- Closes the filling hole of a small water tank that clips under a floor robot.
- Hole: 12 mm across, through a 2 mm roof.
- The roof lies in a dish 1.6 deep and 19 wide. The dish runs on 9 mm to one side of the hole, for a fingertip. Nothing may stand above the dish's rim.
- Below the roof: 10 mm of free depth.
- Inside pressure: up to 50 mbar of air, 0.6 N on the hole. It must hold air as well as water, or no water is fed.
- Opened by hand at every filling, with wet fingers. It must not need a tool.
- Tap water, room temperature; 50,000 a year.

Airtight and easy to pull again and again: that points to silicone, moulded in one piece.

The stem is 12.4 across in a 12 hole, so it seals all round by its own squeeze. Just under the roof a bead widens to 13.2. It holds the plug against the 0.6 N of air pressure, and the fingers feel it snap in. Below the bead the stem tapers to 11.2, which finds the hole by itself.

The stem is hollow, with a wall of 2 mm. It folds inward as the bead passes the hole, and it can strip off the mould's core.

The flange is 18 across and 1.4 thick. It fits the 19 mm dish and ends 0.2 below its rim.

The flange lies flat on the dish's floor. Without a tab, a fingertip in the long side of the dish meets a square edge 1.4 high and nothing to get under. So a pull tab reaches into that long side: 8 wide and 5 long, level with the flange's top. It thins from 0.8 at the flange to 0.5 at its end. That leaves 0.9 free under the end, where a fingernail of about 0.5 goes in, and 4.5 between the tab and the end of the dish. The nail hooks under the tab, so wet fingers don't slip, and the soft tab bends up to be gripped. It lies flat only in the long side, which shows which way round the plug goes.

The part in build123d (millimetres):

```python
"""Filler plug."""

from build123d import *

RING = Plane.XZ  # sections that are revolved about Z


def outline(*points, corner=0):
    """A polygon. A third number is the radius of that corner alone."""
    with BuildSketch() as s:
        with BuildLine():
            Polyline(*(at[:2] for at in points), close=True)
        make_face()
        if corner:
            fillet(s.vertices(), corner)
        for x, y, radius in (at for at in points if len(at) == 3):
            fillet(s.vertices().sort_by_distance((x, y))[0], radius)
    return s.sketch


def turned(*profile):
    """A solid of revolution about Z from (radius, z) corners."""
    with BuildPart() as p:
        revolve(RING * outline(*profile), Axis.Z)
    return p.part


with BuildPart() as p:
    add(turned((0, 1.4), (9, 1.4), (9, 0), (6.2, 0), (6.2, -2.2), (6.6, -2.8), (5.6, -5), (4.2, -5), (4.2, 0), (0, 0)))
    # Pull tab into the long side of the dish. Its underside rises toward the end, so that a fingernail gets under it
    extrude(Plane.YZ * outline((7, 0.48), (14, 0.9), (14, 1.4), (7, 1.4)), 4, both=True)

result = p.part
```
